A low driverless transport vehicle has a floor plate and, above it, two heavy plates that carry its wheels and lift. An upright cross wall joins floor and heavy plate at each end of the battery bay. Heights are from the ground, widths from the vehicle's middle.

- Floor plate top at 36 mm; heavy plate's underside at 200, its edges at ±410.
- Two towing and lifting points for 2 t shackles at ±443, height 238, reached from the side with the covers off.
- Covers limit the room to ±497 and to height 277.
- On one of the two walls, two M12 x 1 proximity switches at +260, heights 52 and 188, look squarely at a lift column beyond it. Both walls should be the same piece.
- Each shackle may pull 19.6 kN upward.
- Indoors, with grinding dust; 120 a year.

The wall has to join two plates, and the shackles have to sit outside the upper one. One flat piece does both: 8 mm S355, laser-cut, 164 mm high between the plates and 950 mm wide, with an ear at each end that rises past the heavy plate to 270 mm.

Each ear is 64 mm wide round a 22 mm hole, which leaves 21 mm of metal to its sides and top. At 19.6 kN the tension beside the hole is 19,600 / (2 x 21 x 8) = 58 MPa, and the shear above it is as much, so the ear needs no doubling plate. Its top corners are rounded by 25 mm.

Four openings of 110 x 80 mm with round corners save about 0.5 kg each. The switch threads are cut straight into the plate, whose 8 mm give eight turns of the fine thread; they are tapped after welding, when heat can no longer spoil them.

The part in build123d (millimetres):

```python
"""Bulkhead. y is the height above the ground. Its two lugs take 2 t shackles behind the covers, to tow the vehicle or to lift it by a spreader."""

from build123d import *

CLEARANCE = 30
BASE_T = 6
BAY_Z = 200
WEB_T = 8
SHACKLE_AT = (443, 238)
SHACKLE_D = 22
SHACKLE_LUG = 64
GUIDE_AT = (260, 410)
LIFT_SWITCH_Z = (52, 188)
BASE_TOP = CLEARANCE + BASE_T


def grid(dx, dy, at=(0, 0)):
    """The corners of a rectangle."""
    return [(at[0] + i * dx / 2, at[1] + j * dy / 2) for j in (-1, 1) for i in (-1, 1)]


def pair(dx, at=(0, 0)):
    return [(at[0] - dx / 2, at[1]), (at[0] + dx / 2, at[1])]


def shape(points, radii=0.0):
    """A sketch through the points; radii: one for all corners, or one each."""
    radii = list(radii) if isinstance(radii, (list, tuple)) else [radii] * len(points)
    if sum(a[0] * b[1] - b[0] * a[1] for a, b in zip(points, points[1:] + points[:1])) < 0:
        points, radii = points[::-1], radii[::-1]
    with BuildSketch() as sketch:
        Polygon(*points, align=None)
        for point, radius in zip(points, radii):
            if radius:
                fillet(sketch.vertices().sort_by_distance((*point, 0))[0], radius)
    return sketch.sketch


def oblong(w, h, r=0.0, at=(0, 0)):
    a, b, d, c = grid(w, h, at)
    return shape([a, b, c, d], r)


def raised(sketch, z0, z1, on=Location(), mode=Mode.ADD):
    """Extrudes a sketch from z0 to z1 above a plane."""
    place = on * Pos(0, 0, z0)
    extrude(place * sketch, amount=z1 - z0, dir=Plane(place).z_dir, mode=mode)


def pocket(sketch, z0, z1, on=Location()):
    raised(sketch, z0, z1, on, Mode.SUBTRACT)


def boss(d, z0, z1, at=((0, 0),), on=Location(), mode=Mode.ADD):
    with Locations(*[on * Pos(x, y, (z0 + z1) / 2) for x, y in at]):
        Cylinder(d / 2, z1 - z0, mode=mode)


def holes(d, z0, z1, at=((0, 0),), on=Location()):
    boss(d, z0, z1, at, on, Mode.SUBTRACT)


LIFT_SWITCHES = [(GUIDE_AT[0], z) for z in LIFT_SWITCH_Z]

half, inner, top, middle = SHACKLE_AT[0] + SHACKLE_LUG / 2, SHACKLE_AT[0] - SHACKLE_LUG / 2, SHACKLE_AT[1] + SHACKLE_LUG / 2, (BASE_TOP + BAY_Z) / 2
side = [(half, BASE_TOP), (half, top), (inner, top), (inner, BAY_Z)]
with BuildPart() as p:
    raised(shape(side + [(-x, z) for x, z in side[::-1]], [0, 25, 25, 0, 0, 25, 25, 0]), 0, WEB_T)
    for x in (-365, -110, 110, 365):
        pocket(oblong(110, 80, 25, (x, middle)), 0, WEB_T)
    holes(SHACKLE_D, 0, WEB_T, pair(2 * SHACKLE_AT[0], (0, SHACKLE_AT[1])))
    holes(12, 0, WEB_T, LIFT_SWITCHES)

result = p.part
```
